A moulded plastic impeller has to sit firmly on a steel motor cup for years, warm and turning. This part joins the two. Heights are from the back of the impeller's rim, toward the inlet.

- Cup: 71.585 to 71.615 mm outside, with a 1.8 mm wall, true from 9.5 to 38.5.
- Impeller back plate: a cone falling outward at 21.5°. Its air side is at height 17 at radius 51 and 1.6 at radius 90. The plate is about 2.4 mm thick, but thickened below to about 4.5 mm out to radius 60, where it is moulded onto this part.
- Below, a fixed collar of radius 40 reaches height 12, and fixed fins reach height 8 out to radius 49.5.
- Load: 0.33 N m, 13 N of axial thrust, 4,400 rpm; tested at 5,280.
- Damp air, -25 to 60 °C, with motor heat.
- Yearly need: 50,000.

Plastic pressed on the cup would creep and lose its grip, so the fit has to be steel on steel. I draw the ring from 1.5 mm DC01 as a hat, then cut away crown and rim.

The sleeve is bored to 71.52 mm, 0.08 mm tight on the cup. At the loosest limits, 0.05 mm, the pressure is about 3 MPa over 15 mm of length. With a friction of 0.1 that holds some 37 N m, far above the load.

Below the sleeve the wall slopes out to a flat at height 15.5, clear of collar and fins. From there a flange follows the plate's 21.5° cone out to radius 59, so the plastic round it keeps an even thickness. The bends are at least 2.5 mm inside, which suits drawing.

Fourteen 2.5 mm holes at radius 55 let plastic flow through and key the plate. Each carries about 0.4 N of the drive. They are pierced after drawing, so they stay round. Zinc-flake coating resists the damp.

CAD program (CadQuery, mm):

```python
"""Hub ring."""

from math import atan2, cos, degrees, radians, tan
import cadquery as cq

DISH = 21.5
HUB_T, HUB_TOP, HUB_FOOT, HUB_FLAT_Z, HUB_FLAT_R, HUB_BEND = 1.5, 38, 20.5, 15.5, (46.5, 49.5), 4
HUB_R = 59
HUB_GRIP = 0.08
KEY_HOLES, KEY_D, KEY_R = 14, 2.5, 55
CUP_SEAT_R = 35.8
SKIM = 0.2
SLEEVE_R = CUP_SEAT_R - SKIM + HUB_T


def lean(height, angle):
    return height * tan(radians(angle))


def flange_z(r):
    return HUB_FLAT_Z - lean(r - HUB_FLAT_R[1], DISH)


def hub_wall(top, rim):
    """The hub ring's section: sleeve, cone, flat, and a flange that follows the back plate."""
    slope = degrees(atan2(HUB_FOOT - HUB_FLAT_Z, HUB_FLAT_R[0] - SLEEVE_R))
    upper = [(SLEEVE_R, HUB_FOOT), *((r, HUB_FLAT_Z) for r in HUB_FLAT_R)]
    lower = [
        (SLEEVE_R - HUB_T, HUB_FOOT - lean(HUB_T, (90 - slope) / 2)),
        (HUB_FLAT_R[0] - lean(HUB_T, slope / 2), HUB_FLAT_Z - HUB_T),
        (HUB_FLAT_R[1] - lean(HUB_T, DISH / 2), HUB_FLAT_Z - HUB_T),
    ]
    outline = [
        (SLEEVE_R, top),
        *upper,
        (rim, flange_z(rim)),
        (rim, flange_z(rim) - HUB_T / cos(radians(DISH))),
        *reversed(lower),
        (SLEEVE_R - HUB_T, top),
    ]
    wall = cq.Sketch().polygon(outline + outline[:1])

    # the bends are concentric through the sheet's thickness
    bends = [HUB_BEND] * 3 + [HUB_BEND + HUB_T] * 2 + [HUB_BEND - HUB_T]
    for (r, z), bend in zip(upper + lower, bends):
        wall = wall.vertices(cq.selectors.NearestToPointSelector((r, z, 0))).fillet(bend).reset()
    return wall


def make_hub_ring():
    """Its flange lies buried in the back plate, which is keyed through the holes."""
    hub = (
        cq.Workplane("XZ")
        .placeSketch(hub_wall(HUB_TOP, HUB_R))
        .revolve(360, (0, 0, 0), (0, 1, 0))
    )
    bore = cq.Workplane("XY").circle(CUP_SEAT_R - HUB_GRIP / 2).extrude(2 * HUB_TOP)
    key = (
        cq.Workplane("XY")
        .cylinder(3 * HUB_T, KEY_D / 2)
        .rotate((0, 0, 0), (0, 1, 0), DISH)
        .val()
    )
    keys = (
        cq.Workplane("XY", origin=(0, 0, flange_z(KEY_R)))
        .polarArray(KEY_R, 0, 360, KEY_HOLES)
        .eachpoint(lambda loc: key.moved(loc), useLocalCoordinates=True)
    )
    return hub.cut(bore).cut(keys)


result = make_hub_ring()
```
